- A threaded outlet for emptying a vessel. One sits on the side of an oil tank, the other under a grease pan.
- Vessel walls: 5 mm and 4 mm mild steel, each with an 18 mm hole on the boss's axis.
- Plug: bought screw plug M22 x 1.5 with a captive seal. Its thread is 14 mm long, and its hexagon measures 27 mm across flats.
- The plug's seal needs a flat ring face all round.
- Load: the head of oil or grease, and the spanner.
- Must not leak after years of oil changes.
- Two in each machine, 80 a year.

A wall of 4 or 5 mm holds only about three turns of an M22 x 1.5 thread, too few for a plug that is opened again and again. A boss welded on outside gives it proper depth.

It is a slice of 40 mm round bar in S235, the same kind of steel as the walls, sawn slightly over length, then drilled, tapped right through and faced to 20 mm in one clamping. The faced end goes outward, to the plug: a sawn face is too rough for the seal and may lean, while this one is smooth and square to the thread. The outside needs no turning: the bar's own surface serves.

The 20 mm length takes the plug's 14 mm of thread and leaves 6 mm, so the plug seats on its seal and never on the wall. The 40 mm diameter reaches about 4 mm beyond the hexagon's corners. That gives the seal its flat face and keeps the weld at the other end 9 mm away from the thread.

The model, in build123d:

```python
"""Drain boss."""

from collections import namedtuple
from build123d import *

POST_D = 40
Cone24 = namedtuple("Cone24", "thread pitch length flats height")
S16 = Cone24(24, 1.5, 14, 30, 20)
S20 = Cone24(30, 2, 16, 36, 24)
OilLine = namedtuple("OilLine", "name hose tube wall thread pitch stud hexagon hexagon_h ferrule length hose_cone tube_cone")
DN12 = OilLine("DN12", 22, 20, 3.5, 22, 1.5, 14, 27, 12, 40, 80, S16, S20)
OUTLET_L = 20
UP = (Align.CENTER, Align.CENTER, Align.MIN)
outside = POST_D
bore = DN12.thread
length = OUTLET_L

with BuildPart() as ring:
    Cylinder(outside / 2, length, align=UP)
    Hole(bore / 2)

result = ring.part
```
